A racing quadcopter needs a tie between its two front motors, so that a 100 N sideways knock on one doesn't turn its arm about the root screws. From the frame's centre (x across, nose toward −y) the motors' axes are at (±89.3, −68.5), and the tie lies under the arms, with 6 mm down to the ground. It shares two M3 screws with each motor, 8 to 9.5 mm from the axis, one 78.5 degrees from straight outward toward the nose and the other at 168.5 degrees. Two upright 2 mm plates at x ±11 hook round it from the front, with an opening 4.5 mm high between y −79.15 and −71.9. The yearly need is 500, for use in grass and grit.

The bar runs some 6 mm ahead of the line between the motors, so the knock bends it as well as pulling or pressing it. Routed from 4 mm 7075-T6, it is about 5 mm wide at its narrowest and keeps some 11.5 mm² beside its pocket. A 100 N knock gives 600 / 13.7 + 100 / 11.5, about 53 MPa, which the alloy takes easily. Pockets from below, under a 1 mm skin, save weight, and 2 mm of ground clearance remains for the motor screws' heads.

Where the plates hook on, the web is left solid, from y −79 to −72.5. Two slots, open to the front and 2.3 mm wide, guide the 2 mm sheet. Their inner corners are relieved so that the sheet seats squarely, and their mouths are rounded to lead it in.

Each end has only the two forward motor slots, which are radial so that they take both pitches of the motor's pattern.

CAD program (build123d, mm):

```python
"""Front brace."""

from math import acos, cos, degrees, radians, sin
from build123d import *

BRACE_T = 4
SIDE_T = 2
RELIEF_R = 0.8
LEAD_IN_R = 0.6
KEY_PLAY = 0.3  # wherever a slot takes a sheet, whose thickness strays by 0.2
WHEELBASE, DIAGONAL_ANGLE = 225, 37.5
MOTOR_X = WHEELBASE / 2 * cos(radians(DIAGONAL_ANGLE))
MOTOR_Y = WHEELBASE / 2 * sin(radians(DIAGONAL_ANGLE))
FRONT_SWEEP, REAR_SWEEP = 33.5, 34
MOTOR_PATTERN = (16, 19)  # four M3 on the 16 x 19 cross of 22xx to 25xx motors
MOTOR_SLOT_W = 3.1
MOTOR_SLOT_ANGLE = 45
CAGE_W = 20  # the gap between the two upright plates
CAGE_X = CAGE_W / 2 + SIDE_T / 2
HOOK_Y, BRACE_BACK_Y = -79, -72.5  # the front brace's web, which the hook goes round
FRONT_BRACE_BACK = [(40, BRACE_BACK_Y, 550), (75, -68.4, 5), (78.5, -66.8, 4), (84.8, -66.8, 1.5), (85.5, -73, 3.5), (94.5, -73, 2.5)]
FRONT_BRACE_FRONT = [(95.5, -82.7, 4), (66, -74.8, 80), (23, -77.3, 15)]
HORN_Y, HORN_NOTCH = -84.6, (0, -79.7, 10)
BRACE_SKIN = 1  # over the pockets that lighten the brace from below
FRONT_BRACE_POCKETS = [((20, -75, 1.3), (61, -72.8, 1.3)), ((66, -72.6, 1.8), (74.5, -72.8, 2.8))]
FRONT_BRACE_MIDDLE = (6, -76.2, 2)


def mirrored(corners):
    """The other half of an outline, running back."""
    return [(-x, y, r) for x, y, r in reversed(corners)]


def outline(corners):
    """A face through corners (x, y, radius)."""
    with BuildSketch(mode=Mode.PRIVATE) as face:
        turn = sum(a[0] * b[1] - a[1] * b[0] for a, b in zip(corners, corners[1:] + corners[:1]))
        Polygon(*[c[:2] for c in (corners if turn > 0 else corners[::-1])], align=None)
        for x, y, r in corners:
            if r:
                fillet(face.vertices().sort_by_distance((x, y, 0))[0], r)
    return face.sketch


def teardrop(start, end):
    """A face between two round ends, each (x, y, radius), with straight flanks tangent to both."""
    way = Vector(end[:2]) - Vector(start[:2])
    flank = degrees(acos((start[2] - end[2]) / way.length))
    rim = lambda at, angle: Vector(at[:2]) + way.normalized().rotate(Axis.Z, angle) * at[2]
    with BuildSketch(mode=Mode.PRIVATE) as face:
        with BuildLine():
            ThreePointArc(rim(start, flank), rim(start, 180), rim(start, -flank))
            Line(rim(start, -flank), rim(end, -flank))
            ThreePointArc(rim(end, -flank), rim(end, 0), rim(end, flank))
            Line(rim(end, flank), rim(start, flank))
        make_face()
    return face.sketch


def brace_pockets(pockets, middle):
    """The right half's pockets, their mirror images, and the one across the middle."""
    return [teardrop(*ends) for ends in (*pockets, *map(mirrored, pockets), (middle, *mirrored([middle])))]


def motor_place(side, end, z=0):
    """A motor's axis with x along its arm; side is 1 or -1 in x, end is -1 at the front and 1 at the rear."""
    sweep = end * (REAR_SWEEP if end > 0 else FRONT_SWEEP)
    return Location((side * MOTOR_X, end * MOTOR_Y, z), (0, 0, sweep if side > 0 else 180 - sweep))


def motor_slots(place, angles):
    """Radial slots that take both pitches of the motor pattern."""
    with BuildSketch(mode=Mode.PRIVATE) as slots:
        with Locations(*[place * Rot(0, 0, a) * Pos(sum(MOTOR_PATTERN) / 4, 0) for a in angles]):
            SlotCenterToCenter((MOTOR_PATTERN[1] - MOTOR_PATTERN[0]) / 2, MOTOR_SLOT_W)
    return slots.sketch


key = SIDE_T + KEY_PLAY
outer, inner = CAGE_X + key / 2, CAGE_X - key / 2
key_slot = [(outer, HORN_Y, LEAD_IN_R), (outer, HOOK_Y, 0), (inner, HOOK_Y, 0), (inner, HORN_Y, LEAD_IN_R)]
half = FRONT_BRACE_BACK + FRONT_BRACE_FRONT + key_slot
with BuildPart() as brace:
    with BuildSketch():
        add(outline(half + [HORN_NOTCH] + mirrored(half)))
        for side in (1, -1):
            with Locations((side * CAGE_X, HOOK_Y - RELIEF_R)):
                SlotCenterToCenter(key, 2 * RELIEF_R, mode=Mode.SUBTRACT)
            forward = [-side * MOTOR_SLOT_ANGLE, -side * (MOTOR_SLOT_ANGLE + 90)]
            add(motor_slots(motor_place(side, -1), forward), mode=Mode.SUBTRACT)
    extrude(amount=BRACE_T)
    with BuildSketch():
        add(brace_pockets(FRONT_BRACE_POCKETS, FRONT_BRACE_MIDDLE))
    extrude(amount=BRACE_T - BRACE_SKIN, mode=Mode.SUBTRACT)

result = brace.part
```
